Please draw the seal between a robot's hull and its flat lid. The robot is hosed down after use, and the lid comes off at each service.

The hull's four walls enclose an opening of 651 × 217 mm. Round its upper edge runs a step, 2.5 mm wide and 1.4 mm deep, open toward the inside. The lid's screws lie outside this step, and the lid seats on the metal beyond it. Under the lid, rubber trims round the cable openings reach out to 103.5 mm from the long centre line. Close inside the two long walls, gears turn up to 3 mm below the walls' upper edge, and motor brackets stand up to 2 mm below it.

The seal must stay in place on the walls while the lid is off. One is needed per robot, 100 a year.

The lid closes metal to metal, so the step alone sets the squeeze. Foam 2 mm thick in a step 1.4 mm deep is pressed by 30%, however hard the screws are tightened. Closed-cell foam with adhesive on one side keeps water out and stays on the walls.

It is one endless frame, laser-cut from sheet, so there is no joint to leak at a corner and no tool to pay for. The outside is 655.6 × 221.6 mm, which leaves 0.2 mm of play to the step all round.

The frame is 6 mm wide. Only 2.3 mm lies on the step; the other 3.7 mm reaches inward over the opening. A frame of this length and only 2.3 mm wide would stretch and twist as it is laid. The inner edge lies 104.8 mm from the centre line, 1.3 mm clear of the cable trims. Under the closed lid this free strip hangs 2 mm below the walls' upper edge: it may just touch the motor brackets, which does no harm, and stays 1 mm clear of the gears.

The part in CadQuery (millimetres):

```python
"""Lid gasket."""

import cadquery as cq

GASKET, GASKET_W, GASKET_PLAY = 2, 6, 0.2  # the foam's thickness, the frame's width, and its play to the step
REBATE = 2.5
HULL_END, HULL_SIDE, WALL = 335, 118, 9.5
INNER_AT = HULL_SIDE - WALL


def room(length, width, grow=0):
    """The inside of a wall, or a line so far outside it."""
    return (
        cq.Sketch()
        .rect(length + 2 * grow, width + 2 * grow)
        .vertices()
        .fillet(max(grow, 1))
        .reset()
    )


def gasket(length, width):
    outer = room(length, width, grow=REBATE - GASKET_PLAY)
    inner = room(length, width, grow=REBATE - GASKET_PLAY - GASKET_W)
    opening = cq.Workplane("XY").placeSketch(inner).extrude(GASKET)
    return cq.Workplane("XY").placeSketch(outer).extrude(GASKET).cut(opening)


result = gasket(2 * (HULL_END - WALL), 2 * INNER_AT)
```
